Two of these plates straddle each knee of a wearable leg frame, joining shank to thigh and stopping the knee at both ends. Design one that serves on either side of the joint.

From the knee axis, with the shank pointing down:

- An 8 mm shoulder screw is the axle.
- An 8 mm hardened dowel in the thigh stands 30 mm from the axis and projects 3.5 mm past the plane on which the plate lies. It must stop at 6.5° past straight and at 90° bent.
- The shank is a 20 mm slotted bar whose top is 20 mm below the axis. It has an M6 cross bolt 32 mm below the axis, and its slot takes M5 screws anywhere.
- The shank must also be settable 20, 40 and 60 mm lower.

The stop load is 150 N m per knee, shared by two plates. Skin and cloth are close, so a 1.5 mm aluminium cover is glued over the outer face of each plate's head. Quantity: 40 a year.

Each plate takes 75 N m, which is 2.5 kN from the dowel at 30 mm. In a flat 4 mm plate of 6061-T6 the dowel's end lies 0.5 mm below the outer face. The slot goes right through, so the plate must not be worn without its cover: the moving dowel would nip skin and cloth. Laser cutting gives the curved outline without tooling; the pivot hole is then drilled and reamed to 8 mm. Left sharp, the outline could cut skin and cloth, so its edges are broken by 0.5 mm, on both faces as either may lie outward. On the head the cover's edge lies outermost: its designer is asked to break that outer edge by 0.5 mm too, and the glue fills the groove beneath the cover.

The dowel runs in an 8.6 mm slot whose ends set the two stops. The rim around it is 20 mm wide overall and runs on 25° past each stop, so the slot's ends are well backed. Inside corners are R10 to keep stress down.

The stem is 28 mm wide. At a bolt hole, 75,000 N mm / 510 mm³ = 147 MPa, against a yield of 240. The slot's rim is tighter and needs a proof load.

Four 6.3 mm holes, at 32, 52, 72 and 92 mm, give the shank settings. A 5.2 mm hole at 140 mm takes a slot screw, which keeps the plate in line with the bar.

CAD program (FreeCAD, mm):

```python
"""Knee plate. The slot's ends stop the thigh's dowel. The row of holes sets the shank's length."""

import FreeCAD as App
import Part
from FreeCAD import Vector
from math import acos, cos, degrees, radians, sin, sqrt

Z = Vector(0, 0, 1)
BAR = 20
HALF = BAR / 2
M5_FIT = 5.2
PIVOT_HOLE = 8
LEAD_IN = 0.3
EDGE_BREAK = 0.5  # round the outline on both faces, to spare skin and cloth
KNEE_PLATE_T = 4
KNEE_DISC, KNEE_STEM, PLATE_HOLE, KNEE_BOLT, KNEE_SCREW = 24, 28, 6.3, 32, 140
SHANK_SETTINGS = (0, 20, 40, 60)  # the shank is drawn out of the knee plates by so much, for a knee 430 to 490 above the insole
KNEE_PIN_D = 8
KNEE_PIN_R = 30
KNEE_SLOT = 8.6
KNEE_RIM = 10
KNEE_BACKING, KNEE_BLEND = 25, 10  # the rim runs on so many degrees past each stop; the radius of the plate's inside corners
KNEE_LOCK, KNEE_BEND = 6.5, 90
AXIS = Vector(0, 0, 0)


def polar(radius, angle):
    return Vector(radius * cos(radians(angle)), radius * sin(radians(angle)), 0)


def toward(centre, target, distance):
    """The point at a distance from the centre, on the way to the target."""
    return centre + (target - centre).normalize() * distance


def arc(centre, start, end):
    """The shorter arc about the centre from start to end."""
    middle = toward(centre, (start + end) * 0.5, (start - centre).Length)
    return Part.Arc(start, middle, end).toShape()


def line(start, end):
    return Part.LineSegment(start, end).toShape()


def flip(point):
    return Vector(-point.x, point.y, point.z)


def prism(edges):
    return Part.Face(Part.Wire(edges)).extrude(Z * KNEE_PLATE_T)


def knee_track(beyond=0):
    """The end angles of the middle line of the slot in which the thigh's dowel runs. The knee axis is z, the shank runs along y and x points to the rear."""
    play = degrees((KNEE_SLOT - KNEE_PIN_D) / 2 / KNEE_PIN_R)
    return play - beyond - KNEE_LOCK - 90, KNEE_BEND + beyond - play - 90


def knee_head(first, last):
    """The outline that the plate's head and its cover share, from a point on the disc to a point on the rim's rear end. The cover hides the slot, and the head hides the gap between thigh and shank."""
    low, high = knee_track(KNEE_BACKING)
    low_end, high_end = polar(KNEE_PIN_R, low), polar(KNEE_PIN_R, high)
    # the inside corner between the disc and the rim's front end
    reach = KNEE_DISC + KNEE_BLEND
    turn = degrees(acos((KNEE_PIN_R**2 + reach**2 - (KNEE_RIM + KNEE_BLEND)**2) / (2 * KNEE_PIN_R * reach)))
    blend = polar(reach, low - turn)
    on_disc = toward(AXIS, blend, KNEE_DISC)
    on_rim = toward(low_end, blend, KNEE_RIM)
    rim_low = polar(KNEE_PIN_R + KNEE_RIM, low)
    rim_high = polar(KNEE_PIN_R + KNEE_RIM, high)
    return [
        arc(AXIS, first, on_disc),
        arc(blend, on_disc, on_rim),
        arc(low_end, on_rim, rim_low),
        arc(AXIS, rim_low, rim_high),
        arc(high_end, rim_high, last),
    ]


def knee_slot():
    low, high = knee_track()
    half = KNEE_SLOT / 2
    outer, inner = KNEE_PIN_R + half, KNEE_PIN_R - half
    return prism([
        arc(AXIS, polar(outer, low), polar(outer, high)),
        Part.Arc(polar(outer, high), polar(KNEE_PIN_R, high) + polar(half, high + 90), polar(inner, high)).toShape(),
        arc(AXIS, polar(inner, high), polar(inner, low)),
        Part.Arc(polar(inner, low), polar(KNEE_PIN_R, low) + polar(half, low - 90), polar(outer, low)).toShape(),
    ])


last_hole = KNEE_BOLT + SHANK_SETTINGS[-1]
stem = KNEE_STEM / 2
shoulder = Vector(stem, last_hole, 0)
screw = Vector(0, KNEE_SCREW, 0)

# inside corners between the tapered flanks and the round end
normal = Vector(KNEE_SCREW - last_hole, stem - HALF, 0).normalize()
along = Vector(-normal.y, normal.x, 0)
out = HALF * normal.x + KNEE_BLEND
tip_blend = screw + normal * out - along * sqrt((HALF + KNEE_BLEND)**2 - out**2)
tip_flank = tip_blend - normal * KNEE_BLEND
tip_round = toward(screw, tip_blend, HALF)

# inside corner between the stem and the rim's rear end
rim_end = polar(KNEE_PIN_R, knee_track(KNEE_BACKING)[1])
x = stem + KNEE_BLEND
rear_blend = Vector(x, rim_end.y + sqrt((KNEE_RIM + KNEE_BLEND)**2 - (x - rim_end.x)**2), 0)
rear_stem = Vector(stem, rear_blend.y, 0)
rear_rim = toward(rim_end, rear_blend, KNEE_RIM)

# inside corner between the stem and the disc
front_blend = Vector(-x, sqrt((KNEE_DISC + KNEE_BLEND)**2 - x**2), 0)
front_stem = Vector(-stem, front_blend.y, 0)
front_disc = toward(AXIS, front_blend, KNEE_DISC)

plate = prism([
    line(rear_stem, shoulder),
    line(shoulder, tip_flank),
    arc(tip_blend, tip_flank, tip_round),
    Part.Arc(tip_round, screw + Vector(0, HALF, 0), flip(tip_round)).toShape(),
    arc(flip(tip_blend), flip(tip_round), flip(tip_flank)),
    line(flip(tip_flank), flip(shoulder)),
    line(flip(shoulder), front_stem),
    arc(front_blend, front_stem, front_disc),
    *knee_head(front_disc, rear_rim),
    arc(rear_blend, rear_rim, rear_stem),
])

plate = plate.cut(knee_slot())
holes = [(KNEE_SCREW, M5_FIT), (0, PIVOT_HOLE)] + [(KNEE_BOLT + at, PLATE_HOLE) for at in SHANK_SETTINGS]
for y, diameter in holes:
    plate = plate.cut(Part.makeCylinder(diameter / 2, KNEE_PLATE_T + 2, Vector(0, y, -1)))
plate = plate.Solids[0]

pivot_edges = [
    edge for edge in plate.Edges
    if isinstance(edge.Curve, Part.Circle) and len(edge.Vertexes) == 1 and edge.Curve.Radius > PLATE_HOLE / 2 + LEAD_IN
]
plate = plate.makeChamfer(LEAD_IN, pivot_edges)
flat_faces = [face for face in plate.Faces if face.BoundBox.ZLength < 0.01]
plate = plate.makeChamfer(EDGE_BREAK, [edge for face in flat_faces for edge in face.OuterWire.Edges])

result = plate
Part.show(result)
```
